We need 100 backbones a year for a wafer load port, each closing a 470 mm cleanroom bay and passing 200 mm wafers, central and 925.4 to 1077.8 mm above the floor, with 8 mm clear. Its other neighbours, by distance from the middle and height, are the tool's M8 bolts (±213.5; 751, 1353; 30 mm washers on the upper pair), M6 screws for table brackets (±154, ±169; 754.5, 794.5, 834.5), gussets (±155.5; 158, 208, 258), base (±70, ±140; 141), docking block (±30; 110), handles (±190; 778) and jacks (±213.5; 141.5, 713.5, 1316), M5 for a panel (100, 130 left; 585.5, 785.5), M4 for bolt plates (±213.5; 728.5, 773.5) and M3 for a cover (±195; 173, 349.5, 526, 702.5). It shifts ±10 mm in height, rolls in 10 mm low over an 88 mm ledge, stays flush behind, carries a 250 N lean 462 mm out, and may weigh 24 kg.

The 24 kg limit decides the material. A plate of 470 × 1285 × 12 mm, less its window, holds about 6700 cm³: 18 kg in aluminium 6061-T6, but 53 kg in steel. It is milled from plate.

The window is 220 × 200 mm with its sill at 900 mm. That leaves 10 mm at each side of the wafers, 25 mm below and 22 mm above. Its R12 corners suit a standard cutter and lie above and below the wafers.

Four upright slots, 17 × 34 mm, let the M8 bolts shift 13 mm up or down, more than the 10 mm asked. A 30 mm washer still overlaps the slot by 6.5 mm at each side.

Twelve millimetres gives the M6 through threads a length of two diameters. The handles' screws come from the tool side, so their holes are countersunk there to keep that face flush. The lower edge, at 100 mm, drops to 90 mm while rolling and passes 2 mm above the highest ledge.

CAD program (CadQuery, mm):

```python
"""Mounting plate."""

import cadquery as cq

PITCH = {3: 0.5, 4: 0.7, 5: 0.8, 6: 1, 8: 1.25, 10: 1.5}  # metric coarse threads
CLEAR = {3: 3.4, 4: 4.5, 5: 5.5, 6: 6.6, 8: 9}  # clearance holes to ISO 273
SUNK_HEAD = 2.24  # a countersunk head's diameter over its thread's
PLATE_W, PLATE_T, PLATE_FOOT, PLATE_TOP, PLATE_R = 470, 12, 100, 1385, 28  # port bay 470 wide on 505 centres
WINDOW_W, WINDOW_H, WINDOW_SILL, WINDOW_R = 220, 200, 900, 12  # passes 25 wafers of 200 at 6.35
SLOT_Y, SLOT_W, SLOT_L, TOP_SLOT_Z, MID_SLOT_Z = 213.5, 17, 34, 1353, 751  # for the tool's M8 bolts; the upper two come with plate washers 8.4 x 30 x 3
SLOT_PLATE_PITCH = 45
JACK_HOLES = [(SLOT_Y, z) for z in (141.5, 713.5, 1316)]
BRACKET_HOLES = [(y, z) for y in (154, 169) for z in (754.5, 794.5, 834.5)]
GUSSET_HOLES = [(155.5, z) for z in (158, 208, 258)]
BASE_HOLES = [(70, 141), (140, 141)]
DOCK_HOLES = [(30, 110)]
COVER_HOLES = [(195, 173 + 176.5 * k) for k in range(4)]
PANEL_HOLES = [(y, z) for y in (100, 130) for z in (585.5, 785.5)]  # on the left only
HANDLE_Y = 190
HANDLE_Z = 778


def both(pairs):
    """The pairs (y, z), and their mirror images in y."""
    return [(y * s, z) for s in (1, -1) for y, z in pairs]


def blind_threads(body, plane, points, m, engaged):
    """Tapped 1.5 pitches past the screw's tip, and drilled 1.5 further."""
    return (
        body.copyWorkplane(plane)
        .pushPoints(points)
        .circle(m / 2)
        .cutBlind(engaged + 1.5 * PITCH[m])
        .copyWorkplane(plane)
        .pushPoints(points)
        .circle((m - PITCH[m]) / 2)
        .cutBlind(engaged + 3 * PITCH[m])
    )


SLOT_PLATE_HOLES = both([(SLOT_Y, MID_SLOT_Z + s * SLOT_PLATE_PITCH / 2) for s in (-1, 1)])

# Sketches in (y, z), on the plate's two faces
back = cq.Workplane("YZ")
front = cq.Workplane("YZ", origin=(PLATE_T, 0, 0))

window = (
    cq.Workplane("YZ")
    .moveTo(0, WINDOW_SILL + WINDOW_H / 2)
    .rect(WINDOW_W, WINDOW_H)
    .extrude(PLATE_T)
    .edges("|X")
    .fillet(WINDOW_R)
)

plate = (
    cq.Workplane("YZ")
    .moveTo(0, (PLATE_FOOT + PLATE_TOP) / 2)
    .rect(PLATE_W, PLATE_TOP - PLATE_FOOT)
    .extrude(PLATE_T)
    .edges("|X and <Z")
    .fillet(3)
    .edges("|X and >Z")
    .fillet(PLATE_R)
    .cut(window)
    .copyWorkplane(back)
    .pushPoints(both([(SLOT_Y, TOP_SLOT_Z), (SLOT_Y, MID_SLOT_Z)]))
    .slot2D(SLOT_L, SLOT_W, 90)
    .cutBlind(PLATE_T)
)

plate = (
    plate.copyWorkplane(front)
    .pushPoints(both(JACK_HOLES + BRACKET_HOLES + GUSSET_HOLES + BASE_HOLES + DOCK_HOLES))
    .hole(6)
    .pushPoints(PANEL_HOLES)
    .hole(5)
    .pushPoints(SLOT_PLATE_HOLES)
    .hole(4)
)
plate = blind_threads(plate, back, both(COVER_HOLES), 3, 7)
plate = (
    plate.copyWorkplane(front)
    .pushPoints(both([(HANDLE_Y, HANDLE_Z)]))
    .cskHole(CLEAR[6], SUNK_HEAD * 6, 90)
)

result = plate
```
